A toy knight's left fist is split lengthwise, and this is the half that faces the body; the other half, with a 2 mm peg 19.4 mm ahead of the wrist, is cemented to it. Measure from the middle of the wrist. The fist turns by hand in the forearm's 9.2 mm mouth. Behind the mouth is a space 13.6 mm wide for whatever holds the fist in, from 3.3 mm back, with a 1.5 mm friction ring in front of that. Stops beside the space let a lug 4.6 mm wide, its flat top 8 mm from the axis and its corners 8.3 mm, turn 25 degrees each way. Weapons of up to 15 g have an upright grip, 8 mm thick and 21.8 mm long, with a 0.8 mm blend under the wider seat that rests on the fist. It goes in from above, 12.5 mm ahead of the wrist, with a sprung barb 0.6 mm proud at the front of its lower end. The fist is silver. 60,000 a year.

Splitting the fist lets each half be a simple hollow shell, and the forearm then closes round the finished wrist. I mould this half in ABS and paint it silver.

At the wrist it carries half of a 9 mm journal and half of a flange, 13 mm across and 2 mm thick. The flange is trapped in the forearm and bears on the friction ring, so the fist cannot be pulled out. Half of the 4.6 mm lug stands on the flange and meets the stops.

The grip's hole is 8.2 mm, an easy fit for a child, and is countersunk at the top. At its lower end a notch lets the barb spring out, which holds the weapon until it is pulled.

Four curled fingers, 5.4 mm apart, and the thumb give the fist its shape. The top finger ends 10.95 mm above the wrist's middle, where the weapon rests. A post with a 2.1 mm socket takes the other half's peg and lines up the seam.

CAD program (build123d, mm):

```python
"""Left fist palm."""

import math
from functools import cache
from build123d import *

WRIST_REACH = 45
GRIP_REACH = 57.5
WALL = 1.6
DRAFT = 1
PLAY = 0.2
WRIST_D, WRIST_FLANGE, WRIST_FLANGE_Y, WRIST_FLANGE_T = 9, 13, 3.3, 2
WRIST_LUG, WRIST_LUG_W = 8, 4.6
FINGER_PITCH, FIST_W, FIST_L, FIST_H = 5.4, 9.4, 23.4, 10.3
GRIP_D = 8
GRIP_BLEND = 0.8
GRIP_L = 21.8
BARB = 0.6
BARB_R = 1.2
FIST_TOP = 10.95
TOP, FRONT, SIDE = Plane.XY, Plane.XZ, Plane.YZ  # heights on FRONT run forward, toward -y
CUT = Mode.SUBTRACT
SEAM = 37  # degrees: revolved faces start away from the partings


def tan(degrees):
    return math.tan(math.radians(degrees))


def polar(r, degrees, about=(0, 0)):
    return about[0] + r * math.cos(math.radians(degrees)), about[1] + r * math.sin(math.radians(degrees))


def rect(u0, u1, v0, v1, r=0):
    return [(u0, v0, r), (u1, v0, r), (u1, v1, r), (u0, v1, r)]


def strip(p, q, w, r=0, w_end=None):
    """The outline of a bar from p to q."""
    across = math.degrees(math.atan2(q[1] - p[1], q[0] - p[0])) + 90
    return [(*polar(half, across, end), r) for end, half in ((p, -w / 2), (q, -(w_end or w) / 2), (q, (w_end or w) / 2), (p, w / 2))]


def outline(points, inset=0.0, height=0.0):
    """A closed wire through corners (u, v, radius), drawn in by inset."""
    def around(items):
        return zip(items[-1:] + items[:-1], items, items[1:] + items[:1])

    given = [Vector(p[0], p[1], height) for p in points]
    hand = math.copysign(1, sum(a.cross(b).Z for a, b, _ in around(given)))
    ways = [((b - a).normalized(), (c - b).normalized()) for a, b, c in around(given)]
    corners = [b + Vector(0, 0, hand).cross(u + v) * (inset / (1 + u.dot(v))) for b, (u, v) in zip(given, ways)]
    stops = []
    for (a, b, c), (u, v), point in zip(around(corners), ways, points):
        turn = math.atan2(u.cross(v).Z, u.dot(v))
        if len(point) > 2 and point[2]:
            r = max(point[2] - inset * hand * math.copysign(1, turn), 0.2)
            run = min(r * math.tan(abs(turn) / 2), 0.49 * (b - a).length, 0.49 * (c - b).length)
            stops.append((b - u * run, b + (v - u).normalized() * (run * math.tan(abs(turn) / 4)), b + v * run))
        else:
            stops.append((b,))
    edges = []
    for _, stop, following in around(stops):
        edges += [Edge.make_three_point_arc(*stop)] if len(stop) > 1 else []
        edges.append(Edge.make_line(stop[-1], following[0]))
    return Wire(edges)


def prism(plane, points, h0, h1, draft=DRAFT, inset=0.0):
    """An outline extruded from height h0, where it has its size, to h1, with draft."""
    if not draft:
        return Solid.extrude(plane * Face(outline(points, inset, h0)), plane.z_dir * (h1 - h0))
    return terrace(plane, points, [(h0, inset), (h1, inset + abs(h1 - h0) * tan(draft))])


def terrace(plane, points, levels):
    """An outline lofted through levels (height, inset)."""
    return Solid.make_loft([plane * outline(points, inset, h) for h, inset in levels], ruled=True)


def turned(plane, profile, at=(0, 0), start=SEAM, angle=360):
    """A profile (radius, height, blend) revolved about the plane's normal."""
    section = Rot(0, 0, start) * (Plane.XZ * Face(outline(profile)))
    return plane * (Pos(*at) * Solid.revolve(section, angle, Axis.Z))


def half_turned(plane, profile, start, wall=0.0):
    """Half of a closed vessel whose profile runs from one end of its axis to the other. With wall: the room in it, which reaches past the parting."""
    shape = Plane.XZ * Face(outline([(-9, profile[0][1]), *profile, (-9, profile[-1][1])], wall))
    over = 4 * bool(wall)
    return plane * Solid.revolve(Rot(0, 0, start - over) * shape.split(SIDE, Keep.TOP), 180 + 2 * over, Axis.Z)


def peg(plane, at, d, h0, h1, draft=0.0):
    """A round peg or hole, d across at h1 and wider by its draft toward h0."""
    return turned(plane, [(0, h0), (d / 2 + abs(h1 - h0) * tan(draft), h0), (d / 2, h1), (0, h1)], at)


def dowel(plane, at, d, h0, h1):
    """A peg to be cemented, from its root at h0, with a lead-in at its tip."""
    return turned(plane, [(0, h0), (d / 2 + abs(h1 - h0) * tan(0.6), h0), (d / 2, h1 + math.copysign(0.4, h0 - h1)), (d / 2 - 0.3, h1), (0, h1)], at)


def block(x0, x1, y0, y1, z0, z1):
    return Solid.make_box(abs(x1 - x0), abs(y1 - y0), abs(z1 - z0), Plane((min(x0, x1), min(y0, y1), min(z0, z1))))


def one(*solids):
    return solids[0].fuse(*solids[1:]) if len(solids) > 1 else solids[0]


def fist_room(side, wall=WALL):
    return one(
        terrace(
            SIDE,
            rect(-FIST_L + 0.8, 0, -FIST_H, FIST_H, 3.4),
            [(-side, wall), (side * 5, wall + 0.2), (side * (FIST_W - 1.1 - wall), wall + 1.8)],
        ),
        peg(FRONT, (0, 0), WRIST_D - 2 * wall, 3, -7),
    )


def barb_at(y=0.0):
    return 0, y - GRIP_D / 2 - BARB + BARB_R


def grip_hole():
    """Countersunk for the grip's blend, and with a notch at its lower end for the barb."""
    y, low = WRIST_REACH - GRIP_REACH, FIST_TOP - GRIP_L
    notch = turned(TOP, [(0, -14), (BARB_R + 0.1, -14), (BARB_R + 0.1, low + 0.95), (0.5, low + 1.65), (0, low + 1.65)], barb_at(y))
    r, mouth = (GRIP_D + PLAY) / 2, GRIP_D / 2 + GRIP_BLEND - 0.1
    return one(turned(TOP, [(0, -14), (r, -14), (r, FIST_TOP - GRIP_BLEND), (mouth, FIST_TOP), (mouth, 14), (0, 14)], (0, y)), notch)


def fist_half(side):
    """The outer (1) or inner (-1) half of the left fist, about the wrist."""
    flange, post = WRIST_FLANGE_Y, (-19.4, 0)
    levels = lambda *pairs: [(side * h, inset) for h, inset in pairs]
    with BuildPart() as fist:
        add(terrace(SIDE, rect(-FIST_L + 1.6, -1.5, -FIST_H, FIST_H, 3.4), levels((0, 0), (5.6, 0.2), (FIST_W - 1.8, 1.1), (FIST_W - 0.8, 2.4))))
        add(half_turned(FRONT, [
            (WRIST_FLANGE / 2, -flange - WRIST_FLANGE_T), (WRIST_FLANGE / 2, -flange),
            (WRIST_D / 2, -flange), (WRIST_D / 2, 0), (9.4, 0.1, 0.8), (9.8, 3.6, 1), (7.6, 5),
        ], -90 * side))
        add(block(0, side * WRIST_LUG_W / 2, flange, flange + WRIST_FLANGE_T, WRIST_FLANGE / 2 - 1, WRIST_LUG))
        for k in range(4):
            z = (k - 1.5) * FINGER_PITCH
            add(terrace(
                SIDE,
                rect(-FIST_L, -7.5 - (side < 0) * abs(k - 1.5), z - 2.85, z + 2.85, 2.4),
                levels((0, 0), (5.4, 0.2), (FIST_W - 1.3, 0.8), (FIST_W, 1.9)),
            ))
        if side < 0:
            add(terrace(SIDE, strip((-4.5, 4.4), (-16, 7.8), 5.4, 2.4), levels((6.4, 0), (FIST_W, 0.3), (FIST_W + 0.9, 1.5))))  # thumb
        # The crease at the knuckles
        add(prism(
            TOP,
            [(side * (FIST_W - 0.7), -17.5), (side * (FIST_W + 0.6), -16.3), (side * (FIST_W + 0.6), -18.7)],
            -13,
            4.9 if side < 0 else 13,
            0,
        ), mode=CUT)
        add([fist_room(side), grip_hole()], mode=CUT)
        # Peg and socket
        add(peg(SIDE, post, 4.2, side * (FIST_W - 2), 0, 0.5))
        if side > 0:
            add(dowel(SIDE, post, 2, 0.5, -2.5))
        else:
            add(peg(SIDE, post, 2.1, 1, -5.4), mode=CUT)
    return fist.part


@cache
def make_left_fist_palm():
    return fist_half(-1)


result = make_left_fist_palm()
```
